A cast-resin post insulator, 71 mm across its core, also feeds a voltage indicator, and for this it needs an electrode inside that picks up a small charging current from the live metal. Heights are from the post's earthed foot: a live stem 16 mm thick hangs on the axis down to 50 mm, under a live head whose underside is at 98 mm; an earthed insert 22 mm thick rises to 35 mm, and a brass signal terminal 10 mm thick comes in from the side at 12 mm, ending 16.5 mm from the axis. The electrode must touch neither stem nor insert, withstand 42 kV for a minute toward the stem, and let the resin fill every space; 1200 a year are cast in.

A tube round the stem picks up the current evenly from all sides. This one is 40 mm outside with a 1 mm wall, and stands from 4 to 84 mm above the foot. It overlaps the stem by 34 mm, with 11 mm of resin between them. At 42 kV the field on the stem is 42 / (8 × ln(19/8)) = 6.1 kV/mm. The lower end stays off the earthed seat, and the upper end 14 mm below the live head.

The strongest field is not on the stem but on the tube's upper rim. If that were left square as sawn, its corners, and any burr, would crowd the field and could start discharges in the resin. So both rims are fully rounded, to a radius of 0.5 mm, and the holes are deburred. Taken as a blade that faces a plate, the upper rim then sees about 42 / (√(14 × 0.5) × 1.38) = 11.5 kV/mm, against some 20 kV/mm that cast epoxy bears for a short time. With a burr's edge of 0.1 mm radius the same sum gives 42 / (√(14 × 0.1) × 1.49) = 24 kV/mm, which is too much.

Twelve 10.1 mm holes, four at each of three levels, let resin flow in and tie the inside to the outside. One more hole of the same size, 12 mm above the foot, takes the signal terminal, which is soldered in.

The tube is brass because that solders readily to the brass terminal. It is sawn from stock thin tube and cross-drilled on a mandrel, which keeps the wall from denting. A form tool then turns both rims round, and the holes are deburred inside and out.

CAD program (OpenSCAD, mm):

```openscad
// Divider screen. The resin flows through its holes; the tap is soldered into the lowest. Origin: the post's foot.

$fn = 96;
eps = 0.01;

function row(count, pitch, middle = 0) =
    [for (k = [0 : count - 1]) middle + (k - (count - 1) / 2) * pitch];

TAP_Z = 12;
PICKUP_D = 40;
PICKUP_T = 1;
PICKUP_Z = [4, 84];
PICKUP_HOLE = 10.1;
PICKUP_HOLES_Z = row(3, 19, 52);

r = PICKUP_D / 2;
low = PICKUP_Z[0];
high = PICKUP_Z[1];
rim = PICKUP_T / 2;  // fully rounded, since the field is strongest on the upper rim

module tube() {
    rotate_extrude() {
        translate([r - PICKUP_T, low + rim])
            square([PICKUP_T, high - low - 2 * rim]);
        for (z = [low + rim, high - rim])
            translate([r - rim, z])
                circle(rim, $fn = 24);
    }
}

difference() {
    tube();

    for (z = PICKUP_HOLES_Z) translate([0, 0, z]) {
        rotate([0, 90, 0])
            cylinder(d = PICKUP_HOLE, h = PICKUP_D + 2 * eps, center = true);
        rotate([90, 0, 0])
            cylinder(d = PICKUP_HOLE, h = PICKUP_D + 2 * eps, center = true);
    }

    translate([-r - eps, 0, TAP_Z])
        rotate([0, 90, 0])
            cylinder(d = PICKUP_HOLE, h = r + eps);
}
```
